- Task: release a wrap-spring brake in either direction and drive the next gear stage through the spring's legs.
- Datum: the disc's rear face, z = 0, against a hub with a hexagonal bore 5.65 mm across flats, open for 26 mm.
- Fixed drum: 20 mm across, front end at z = -0.25 with a 1.1 mm lead-in. Behind it, a 23.6 mm step starts at z = -14.25 and a wide foot at z = -16.75.
- Spring: 1.2 mm wire, 22.4 mm outside on the drum. Legs at +45 and -45 degrees reach radius 16. The coil must never creep onto the lead-in.
- Driven disc: face at z = 4, blind hole 8 mm across and 2.55 deep. Its dogs, 50 degrees wide at 90 and 270 degrees, start at radius 12.5.
- Fixed bore around everything: 35 mm up to z = 2.75, and from there on 33.1 mm, across the tips of a ring gear's teeth.
- 0.85 Nm at 484 rpm; forward float up to 1.25 mm.
- 60,000 a year; five press levels.

Dogs, hexagon and pilot all point along one axis, so the disc is pressed and sintered in five levels, then soaked in oil.

The dog at 0 degrees stands between the spring's legs. It is 50 degrees wide, which leaves 34 degrees of free travel from one leg to the other, room for coiling tolerance and wear. Its radial flank meets the leg at the inner end, near radius 12.5, and at full torque pushes it with 850/12.5 = 68 N. An equal dog opposite balances the disc and lets it go on either way round. Both run from radius 12.5 to 16.1 and end at z = -16, clear of step and foot.

Inside each dog, a shoulder 2.7 mm high reaches in to radius 10.4 and holds the coil back. It ends 1.35 mm behind the lead-in, more than the 1.25 mm of float.

The 5.5 mm hexagon slides 16 mm into the hub. A 7.8 mm pilot centres the driven disc.

The model, in FreeCAD:

```python
"""Driving disc."""

from math import cos, radians, sin
import FreeCAD as App
import Part
from FreeCAD import Vector

HEXAGON = 5.5
PILOT_D = 8
PILOT_L = 2.5
DISC_T = 3.75
DRUM_D = 20
DRUM_L = 14
DOG_LAP = 2.5
BRAKE_DOG_R = (12.5, 16.1)
BRAKE_DOG = 50
COIL_STOP_R, COIL_STOP_L = DRUM_D / 2 + 0.4, 2.7  # a shoulder inside each driving dog keeps the spring off the drum's lead-in, however far the gears float
BRAKE_DOG_L = DRUM_L + DOG_LAP - 0.5

Z = Vector(0, 0, 1)


def polar(r, angle):
    return r * cos(radians(angle)), r * sin(radians(angle))


def sector(r0, r1, angle, middle, bottom, top):
    """A piece of a ring, angle wide."""
    base = Vector(0, 0, bottom)
    wedge = Part.makeCylinder(r1, top - bottom, base, Z, angle)
    piece = wedge.cut(Part.makeCylinder(r0, top - bottom, base, Z))
    return piece.rotated(Vector(0, 0, 0), Z, middle - angle / 2)


inner, outer = BRAKE_DOG_R
disc = Part.makeCylinder(inner - 0.4, DISC_T)
parts = []
for angle in (0, 180):
    parts.append(sector(inner - 1, outer, BRAKE_DOG, angle, 0, DISC_T))

    # shoulders for the spring
    parts.append(sector(COIL_STOP_R, outer, BRAKE_DOG, angle, -COIL_STOP_L, 0))

    parts.append(sector(inner, outer, BRAKE_DOG, angle, -BRAKE_DOG_L, 0))

corners = [Vector(*polar(HEXAGON / cos(radians(30)) / 2, 60 * i), -BRAKE_DOG_L) for i in range(6)]
hexagon = Part.Face(Part.makePolygon(corners + corners[:1]))
parts.append(hexagon.extrude(Vector(0, 0, BRAKE_DOG_L)))

pilot = Part.makeCylinder((PILOT_D - 0.2) / 2, PILOT_L, Vector(0, 0, DISC_T))
parts.append(pilot)

result = disc.multiFuse(parts).removeSplitter()
Part.show(result)
```
